This housing joins a robot's lower arm to its forearm and holds four motors; 300 a year. Datum: the elbow axis (y) in the arm's middle plane, x forward, z up.

- Elbow reducer: face y = -120, pilot 228, sixteen M10 on 250; it reaches to y = -70.
- Its motor: face y = -36, pilot 114.3, four M12 on 200.
- Forearm along x at z = 220: face x = 300, bore 144, twelve M10 on 220.
- Three wrist motors: faces x = 155, 95 mm from the forearm's axis, at 44° either side of the top and 132° on the far (+y) side. Pilot 110, four M8 on 145; pinions up to 78 pass in with them.
- Gears in grease, x = 179 to 250, the largest wheel 140 across.
- Rear bearing of the innermost wrist shaft, on the forearm's axis: 28 across, x = 168 to 176.
- Pin that clocks the forearm: 8 mm, in its face, 110 mm below its axis.
- Harness bracket: face y = -36, two M6 at x = -109 and -131, z = 5.
- On top: face z = 372, four M12 at x = 214, y = ±27 and ±77.
- Mastering gauge: 6 mm hole in the rear, at y = -82, z = 0.
- Stop blocks on the lower arm, 183 mm from the elbow axis, between y = -140 and -122, struck at 19° and 48° above forward: about 90 kN.

Elbow torque peaks at 6.25 kN m. Weight loads the elbow drive.

Weight counts here, and the shape is two closed rooms at right angles, so I choose a cored sand casting in A356. It parts through the forearm's axis, which lets both halves draw. The four threads on top share one pad, 186 mm long: two pads with a 22 mm gap across the parting would save about 36 g, but would tear out the sand in the gap. The lower wrist motor's pad runs on to the elbow motor's face at y = -36. Ending it at y = 0 would save about 40 g, but it would then stand 3 mm out over that face and tear out the sand between them. One of the two grease plugs in the rear wall lies in this pad, so it sits 3 mm deep. Only the faces and bores that locate something, the pinions' bores and the threaded holes are machined.

The gear room follows the three pinions and the wheels as a rounded hull, so the side walls come down to 10 mm beside the pinions. Walls are thick only where threads need it: 31 mm behind the elbow reducer for the motor's M12 screws, 22 mm at the wrist motors, and 38 mm at the forearm's face.

The wrist motors' pads stand 3 mm proud of the case, in one plane, and are milled together. Behind them the bores are 72 and 80 mm, so each pinion enters with its motor.

A cast lug reaches to y = -136, 4 mm short of the lower arm. It spans 19° to 48°, so one lug serves both stop blocks.

CAD program (CadQuery, mm):

```python
"""Elbow."""

import math
import cadquery as cq

ELBOW_RISE = 220
DRAFT = 1.5  # degrees, on all castings
STOCK = 3  # left on cast faces that are machined
LEAD = 0.8  # lead-in chamfer
PITCH = {3: 0.5, 4: 0.7, 5: 0.8, 6: 1, 8: 1.25, 10: 1.5, 12: 1.75, 16: 2}
TAP_DRILL = {3: 2.5, 4: 3.3, 5: 4.2, 6: 5, 8: 6.8, 10: 8.5, 12: 10.2, 16: 14}
CORD = 2.4
GLAND_WIDTH = 3.175
GLAND_DEPTH = 2
WAYS = {"+X": (1, 0, 0), "-X": (-1, 0, 0), "+Y": (0, 1, 0), "-Y": (0, -1, 0), "+Z": (0, 0, 1), "-Z": (0, 0, -1)}


def facing(way, x=0, y=0, z=0):
    """A plane through a point that looks along way. Its x is +X, or +Z on a plane that looks along X."""
    return cq.Plane((x, y, z), WAYS["+Z" if "X" in way else "+X"], WAYS[way])


def polar(radius, angle):
    return radius * math.cos(math.radians(angle)), radius * math.sin(math.radians(angle))


def ring_of(count, radius, start=None):
    """Evenly spaced points; they straddle the x axis unless start is given."""
    return [polar(radius, (180 / count if start is None else start) + k * 360 / count) for k in range(count)]


# Holes of one size in a face: face, points, diameter, depth, kind ("drill", "ream" or "tap"), through
def tapped(face, at, size, depth, through=False):
    return face, at, size, depth, "tap", through


def port(face, at, depth):
    """The thread of a grease plug."""
    return tapped(face, at, GREASE_PLUG, depth, True)


B6001_OUTSIDE = 28
MOTOR_PILOT = 4
AXIS_MOTOR = (114.3, 200, 12)  # pilot, bolt circle, screw
WRIST_MOTOR = (110, 145, 8)
DOWEL = (8, 20)
R3_FLANGE_R, R3_PILOT_R, R3_FLANGE, R3_BACK = 136, 114, 38, 88  # radii, and heights from the carrier's face
R3_CASE_BOLTS, R3_CASE_SCREW = ring_of(16, 125), 10
GREASE_PLUG, PLUG_WELL = 10, (12, 6)  # a taper plug to DIN 906: thread; radius and depth of the cast well in a motor's face
ZERO_HOLE = (6, 8)
BRACKET_BOLTS = [(-11, -27), (11, -27)]


def motor_seat(face, motor, depth, pilot=MOTOR_PILOT + 2):
    """Pilot, O-ring groove and threads for a motor's flange. The threads are blind, as they lie outside the O-ring."""
    pilot_d, circle, screw = motor
    ring = round(pilot_d + 6)  # bore of the O-ring under the flange
    return (face, pilot_d, pilot), (face, (ring + CORD) / 2), tapped(face, ring_of(4, circle / 2), screw, depth)


J3_FACE = -158
ELBOW_LUG = (143, 196, 19, 48, -136)  # radii, angles, y
ELBOW_R, ELBOW_NEAR, ELBOW_FAR = 138, -118, -36
CASE_BACK, CASE_FRONT, CASE_TOP, CASE_BOTTOM, CASE_HALF = 158, 270, 350, 93, 120
CASE_CORNER, CASE_FILLET = 24, 34
CHIN = [(CASE_FRONT, 39), (112, -120)]
CHIN_FAR, CHIN_BOTTOM = 20, -40
CHIN_POCKET = [(176, -24, 4), (186, -24, 4), (254, 45, 8), (254, 78, 8), (176, 78, 8)]
MOTOR_WALL = (155, 180)  # x of the motors' face and of the pads' front
MOTOR_PADS = [(134, -135, 10), (137, 0), (134, 135, 10), (-129, 137, 10), (-133, ELBOW_FAR), (0, ELBOW_FAR), (2, -135, 10)]  # up and across from the forearm's axis
CHEEK_ROOM, ELBOW_WALL = [(132, 122), (161, 150), (161, 78), (190, 78), (190, -20), (100, -110)], 16  # closed by the elbow's round
GEAR_ROOM, LOBE_R = (177, 262), 39  # the least radius of a lobe
BOSS_R, BOSS_FRONT = 125, 300
TOP_PAD = (214, 28, 186, 372)  # x, size along x and along y, top; one pad, as a gap at the parting would hold the sand
STAGE_TEETH, STAGE_MODULE = 95, 2
WHEEL_TEETH = {4: 68, 5: 63, 6: 58}
PINION_TIPS = {axis: STAGE_MODULE * (STAGE_TEETH - teeth) / 2 + STAGE_MODULE for axis, teeth in WHEEL_TEETH.items()}
MOTOR_CIRCLE_R = STAGE_MODULE * STAGE_TEETH / 2
WRIST_MOTOR_ANGLES = {4: -132, 5: -44, 6: 44}  # from straight up toward -y
ROOT_SPIGOT, ROOT_BOLTS, ROOT_DOWEL = 144, ring_of(12, 110), (-110, 0)


def on_forearm(way, x):
    return facing(way, x, 0, ELBOW_RISE)


def wrist_motor_face(axis):
    up, across = polar(MOTOR_CIRCLE_R, WRIST_MOTOR_ANGLES[axis])
    return facing("-X", MOTOR_WALL[0], -across, ELBOW_RISE + up)


# Machined round recesses: face, diameter, depth, and the lead-in at the mouth where it isn't LEAD
J3_SEAT = facing("-Y", y=J3_FACE + R3_FLANGE)
ELBOW_PILOT = (J3_SEAT, 2 * R3_PILOT_R, R3_BACK - R3_FLANGE + 2)
ELBOW_TAPS = tapped(J3_SEAT, R3_CASE_BOLTS, R3_CASE_SCREW, 21)
J3_MOTOR_FACE, J3_WALL = facing("+Y", y=ELBOW_FAR), 31
J3_MOTOR_SEAT = motor_seat(J3_MOTOR_FACE, AXIS_MOTOR, 20, J3_WALL + 1)
J3_GREASE_FACE, J3_GREASE_AT = facing("+Y", y=ELBOW_FAR - PLUG_WELL[1]), [(0, -100), (0, 100)]
J3_GREASE = port(J3_GREASE_FACE, J3_GREASE_AT, J3_WALL - PLUG_WELL[1] + 1)
J3_GREASE_POCKETS = (facing("-Y", y=ELBOW_FAR - J3_WALL), J3_GREASE_AT, 16, 8, "drill", False)  # behind the reducer
ELBOW_BRACKET_TAPS = tapped(cq.Plane((-120, ELBOW_FAR, 32), WAYS["-X"], WAYS["+Y"]), BRACKET_BOLTS, 6, 13)
ELBOW_ZERO = (facing("-X", 2 - ELBOW_R, -82), [(0, 0)], *ZERO_HOLE, "ream", False)
WRIST_MOTOR_SEATS = [motor_seat(wrist_motor_face(axis), WRIST_MOTOR, 15) for axis in (4, 5, 6)]
PINION_BORES = [(wrist_motor_face(axis), max(72, 2 * PINION_TIPS[axis] + 2), GEAR_ROOM[0] - MOTOR_WALL[0] + 1, 0) for axis in (4, 5, 6)]
ROOT_FACE = on_forearm("+X", BOSS_FRONT)
ROOT_BORE = (ROOT_FACE, ROOT_SPIGOT, BOSS_FRONT - GEAR_ROOM[1] + 1)
ROOT_TAPS = tapped(ROOT_FACE, ROOT_BOLTS, 10, 23)
ELBOW_DOWEL = (ROOT_FACE, [ROOT_DOWEL], DOWEL[0] - 0.02, DOWEL[1] / 2, "ream", False)
ROD_SEAT = (on_forearm("+X", GEAR_ROOM[0]), B6001_OUTSIDE, 10)
TOP_TAPS = tapped(facing("+Z", TOP_PAD[0], 0, TOP_PAD[3]), [(0, y) for y in (-77, -27, 27, 77)], 12, 20)
# The rear two are drilled from the motors' face, as one lies in the lower motor's pad; their plugs sit at the case's back
CASE_GREASE = [port(facing("-Y", 225, ELBOW_NEAR, 300), [(0, 0)], 18),
               port(on_forearm("-X", MOTOR_WALL[0]), [(-44, -20), (-20, -44)], GEAR_ROOM[0] - MOTOR_WALL[0])]


def outline(points, on):
    """A closed wire through points (u, v), or (u, v, corner radius)."""
    wire = cq.Wire.makePolygon([cq.Vector(*p[:2]) for p in points], close=True)
    for u, v, *radius in points:
        if radius:
            corner = min(wire.Vertices(), key=lambda vertex: (vertex.Center() - cq.Vector(u, v)).Length)
            wire = wire.fillet2D(radius[0], [corner])
    return cq.Workplane(on).newObject([wire.moved(cq.Location(on))]).toPending()


def shrunk(points, inset):
    """The points of an outline, listed anticlockwise, with each side moved inward."""
    moved = []
    for before, (u, v, *radius), after in zip(points[-1:] + points[:-1], points, points[1:] + points[:1]):
        a = math.atan2(v - before[1], u - before[0])
        b = math.atan2(after[1] - v, after[0] - u)
        k = inset / (1 + math.cos(b - a))
        moved.append((u - k * (math.sin(a) + math.sin(b)), v + k * (math.cos(a) + math.cos(b)), *[r - inset for r in radius]))
    return moved


def arc(u, v, radius, start, end):
    """Start, middle and end of an arc about (u, v)."""
    return [(u + x, v + y) for x, y in (polar(radius, angle) for angle in (start, (start + end) / 2, end))]


def hull(*circles, on):
    """A belt drawn tight round circles (u, v, radius), which are listed anticlockwise."""
    def normal(a, b):
        return math.degrees(math.atan2(b[1] - a[1], b[0] - a[0]) - math.acos((a[2] - b[2]) / math.dist(a[:2], b[:2])))

    arcs = []
    for before, circle, after in zip(circles[-1:] + circles[:-1], circles, circles[1:] + circles[:1]):
        start, end = normal(before, circle), normal(circle, after)
        arcs.append(arc(*circle, start, start + (end - start) % 360))
    belt = cq.Workplane(on).moveTo(*arcs[-1][2])
    for start, middle, end in arcs:
        belt = belt.lineTo(*start).threePointArc(middle, end)
    return belt.close()


def turned(section, on=facing("+Z")):
    """Revolves a half section of points (radius, height) about the plane's normal."""
    return outline(section, cq.Plane(on.origin, on.xDir, on.yDir * -1)).revolve(360, (0, 0, 0), (0, 1, 0))


def turned_at(section, face, at):
    """The same turned shape at each point of a face."""
    shape = turned(section).val()
    return cq.Workplane(face).pushPoints(at).eachpoint(lambda place: shape.moved(place), True)


def drafted(profile, reach, taper=DRAFT):
    """Draws a profile out along Y, with the founder's draft. profile(inset) gives it with its sides moved inward."""
    start = profile(0).val()
    end = profile(abs(reach) * math.tan(math.radians(taper))).val()
    return cq.Workplane(obj=cq.Solid.makeLoft([start, end.moved(cq.Location((0, reach, 0)))]))


def drafted_outline(points, on, reach, taper=DRAFT):
    return drafted(lambda inset: outline(shrunk(points, inset), on), reach, taper)


def drill(face, at, d, depth, kind, through):
    r = core = d / 2
    drilled = depth  # how deep the drill's full diameter goes
    if kind == "ream":
        depth = drilled = depth + 1
    elif kind == "tap" and not through:
        core, drilled = TAP_DRILL[d] / 2, depth + 2.5 * PITCH[d]
    foot = [(0, -depth)] if through else [(core, -depth), (core, -drilled), (0, -drilled - core * math.tan(math.radians(31)))]
    return turned_at(list(dict.fromkeys([(0, 0.5), (r, 0.5), (r, -depth), *foot])), face, at)


def bore(face, d, depth, lead=LEAD):
    mouth = [(d / 2 + lead, 0), (d / 2, -lead)] if lead else [(d / 2, 0)]
    return turned([(0, 0), *mouth, (d / 2, -depth), (0, -depth)], face)


def gland(face, radius, width=GLAND_WIDTH, depth=GLAND_DEPTH):
    """The groove of an O-ring in a face."""
    inner, outer = radius - width / 2, radius + width / 2
    return turned([(inner, 0), (outer, 0), (outer, -depth), (inner, -depth)], face)


def plug_wells(face, at):
    radius, depth = PLUG_WELL
    return turned_at([(0, 0), (radius, 0, 2), (radius + 1, 3 * depth), (0, 3 * depth)], face, at)


def elbow_side():
    """The near half of the elbow, drawn from its parting."""
    knee, toe = CHIN
    corners = [toe, knee, (CASE_FRONT, CASE_TOP), (CASE_BACK, CASE_TOP), (CASE_BACK, ELBOW_R + CASE_FILLET), (CASE_BACK - CASE_FILLET, ELBOW_R), (0, ELBOW_R)]
    low = cq.Vector(48, -ELBOW_R - 4)
    belly = cq.Edge.makeThreePointArc(cq.Vector(*polar(ELBOW_R, -100)), low, cq.Vector(*toe))
    centre, belly_r = belly.arcCenter(), belly.radius()

    def side(inset):
        points = shrunk(corners, inset)
        round_r, r = ELBOW_R - inset, belly_r - inset

        # Where the belly meets the elbow's round
        apart = centre.Length
        turn = math.acos((round_r ** 2 + apart ** 2 - r ** 2) / (2 * round_r * apart))
        waist = polar(round_r, math.degrees(math.atan2(centre.y, centre.x) - turn))

        # Where the chin's slope meets the belly
        foot = cq.Vector(*points[0])
        slope = (foot - cq.Vector(*points[1])).normalized()
        arm = foot - centre
        along = arm.dot(slope)
        tip = foot + slope * (math.sqrt(along ** 2 - arm.dot(arm) + r ** 2) - along)
        middle = centre + (low - centre).normalized() * r

        profile = cq.Workplane(facing("-Y")).moveTo(tip.x, tip.y)
        for point in points[1:-1]:
            profile = profile.lineTo(*point)
        return (
            profile.lineTo(0, round_r)
            .threePointArc((-round_r, 0), waist)
            .threePointArc((middle.x, middle.y), (tip.x, tip.y))
            .close()
        )

    return drafted(side, ELBOW_NEAR).faces("<Y").edges(">Z").fillet(CASE_CORNER)


def elbow_lug():
    low, high, start, end, tip = ELBOW_LUG
    middle, corner = (start + end) / 2, 5
    inner, outer = low + corner, high - corner  # radii of the corners' centres
    inner_turn, outer_turn = (math.degrees(math.asin(corner / radius)) for radius in (inner, outer))

    def sector(inset):
        a, b, c, d = [
            arc(*polar(radius, angle), corner - inset, first, last)
            for radius, angle, first, last in (
                (inner, start + inner_turn, start + inner_turn - 180, start - 90),
                (outer, start + outer_turn, start - 90, start + outer_turn),
                (outer, end - outer_turn, end - outer_turn, end + 90),
                (inner, end - inner_turn, end + 90, end - inner_turn + 180),
            )
        ]
        return (
            cq.Workplane(facing("-Y", y=tip))
            .moveTo(*a[0])
            .threePointArc(a[1], a[2])
            .lineTo(*b[0])
            .threePointArc(b[1], b[2])
            .threePointArc(polar(high - inset, middle), c[0])
            .threePointArc(c[1], c[2])
            .lineTo(*d[0])
            .threePointArc(d[1], d[2])
            .threePointArc(polar(low + inset, middle), a[0])
            .close()
        )

    return drafted(sector, ELBOW_NEAR + 2 - tip, -DRAFT)


def elbow_body():
    parting, (knee, toe) = facing("-Y"), CHIN
    heel = knee[0] + (CHIN_BOTTOM - knee[1]) * (toe[0] - knee[0]) / (toe[1] - knee[1])
    case = [(CASE_BACK, CASE_BOTTOM), (CASE_FRONT, CASE_BOTTOM), (CASE_FRONT, CASE_TOP), (CASE_BACK, CASE_TOP)]
    chin = [(CASE_BACK, CHIN_BOTTOM), (heel, CHIN_BOTTOM), knee, (CASE_FRONT, CASE_BOTTOM + 10), (CASE_BACK, CASE_BOTTOM + 10)]
    far = (
        drafted_outline(case, parting, CASE_HALF)
        .faces(">Y")
        .edges("|X")
        .fillet(CASE_CORNER)
        .union(drafted_outline(chin, parting, CHIN_FAR))
    )

    reach = 2 * CASE_TOP
    behind = outline([(-reach, -reach), (reach, -reach), (reach, CHIN_BOTTOM), (CASE_BACK, CHIN_BOTTOM, 12), (CASE_BACK, reach), (-reach, reach)], parting).extrude(-ELBOW_FAR)
    rim = cq.Workplane(J3_SEAT).circle(R3_FLANGE_R - 2).extrude(-3)
    boss = turned([(0, CASE_FRONT - 24), (BOSS_R - 8, CASE_FRONT - 24), (BOSS_R, CASE_FRONT - 6, 10), (BOSS_R, BOSS_FRONT), (0, BOSS_FRONT)], on_forearm("+X", 0))
    pads = outline(MOTOR_PADS, on_forearm("-X", MOTOR_WALL[0])).extrude(MOTOR_WALL[0] - MOTOR_WALL[1])
    x, length, width, top = TOP_PAD
    top_pad = cq.Workplane(facing("+Z", x, 0, top)).rect(length, width).extrude(CASE_TOP - 8 - top)
    return (
        elbow_side()
        .cut(behind)
        .union(far)
        .union(rim)
        .union(boss)
        .union(pads)
        .union(top_pad)
        .union(elbow_lug())
        .cut(plug_wells(J3_GREASE_FACE, J3_GREASE_AT))
    )


def chin_room():
    floor = facing("-Y", y=ELBOW_NEAR + ELBOW_WALL)
    head, foot = [(math.sqrt(ELBOW_R ** 2 - v ** 2), v) for v in (CHEEK_ROOM[0][1], CHEEK_ROOM[-1][1])]
    cheek = cq.Workplane(floor).moveTo(*foot).threePointArc((ELBOW_R, 0), head)
    for point in CHEEK_ROOM:
        cheek = cheek.lineTo(*point)
    inside_corners = (CHEEK_ROOM[0], CHEEK_ROOM[2])  # these stay sharp
    cheek = (
        cheek.close()
        .extrude(ELBOW_NEAR - ELBOW_FAR + 2 * ELBOW_WALL)
        .edges("|Y")
        .filter(lambda e: (round(e.Center().x), round(e.Center().z)) not in inside_corners)
        .fillet(4)
    )
    return cheek.union(drafted_outline(CHIN_POCKET, floor, CHIN_FAR - ELBOW_NEAR + 24, -DRAFT))


def gear_room():
    # The room of the three wheels and their pinions, as cored
    lobes = [(*polar(MOTOR_CIRCLE_R, angle), max(LOBE_R, PINION_TIPS[axis] + 3)) for axis, angle in WRIST_MOTOR_ANGLES.items()] + [(*polar(MOTOR_CIRCLE_R, 140), LOBE_R)]
    mouth = cq.Workplane(on_forearm("+X", GEAR_ROOM[1] - 1)).circle(ROOT_SPIGOT / 2 - STOCK).extrude(BOSS_FRONT + 50 - GEAR_ROOM[1] + 1)
    return hull(*lobes, on=on_forearm("+X", GEAR_ROOM[0])).extrude(GEAR_ROOM[1] - GEAR_ROOM[0]).union(mouth)


def elbow_room():
    # The room of the J3 reducer, as cast
    pilot, throat, floor = R3_PILOT_R - STOCK, AXIS_MOTOR[0] / 2 - STOCK, ELBOW_FAR - J3_WALL
    return turned([(0, ELBOW_NEAR - 30), (pilot, ELBOW_NEAR - 30), (pilot, floor, 4), (throat, floor), (throat, 0), (0, 0)], facing("+Y"))


elbow = elbow_body().cut(gear_room()).cut(elbow_room()).cut(chin_room())
for seat in (ELBOW_PILOT, *PINION_BORES, ROOT_BORE, ROD_SEAT):
    elbow = elbow.cut(bore(*seat))
for pilot, groove, taps in (J3_MOTOR_SEAT, *WRIST_MOTOR_SEATS):
    elbow = elbow.cut(bore(*pilot)).cut(gland(*groove)).cut(drill(*taps))
for holes in (ELBOW_TAPS, ROOT_TAPS, TOP_TAPS, J3_GREASE_POCKETS, J3_GREASE, ELBOW_BRACKET_TAPS, *CASE_GREASE, ELBOW_DOWEL, ELBOW_ZERO):
    elbow = elbow.cut(drill(*holes))

result = elbow
```
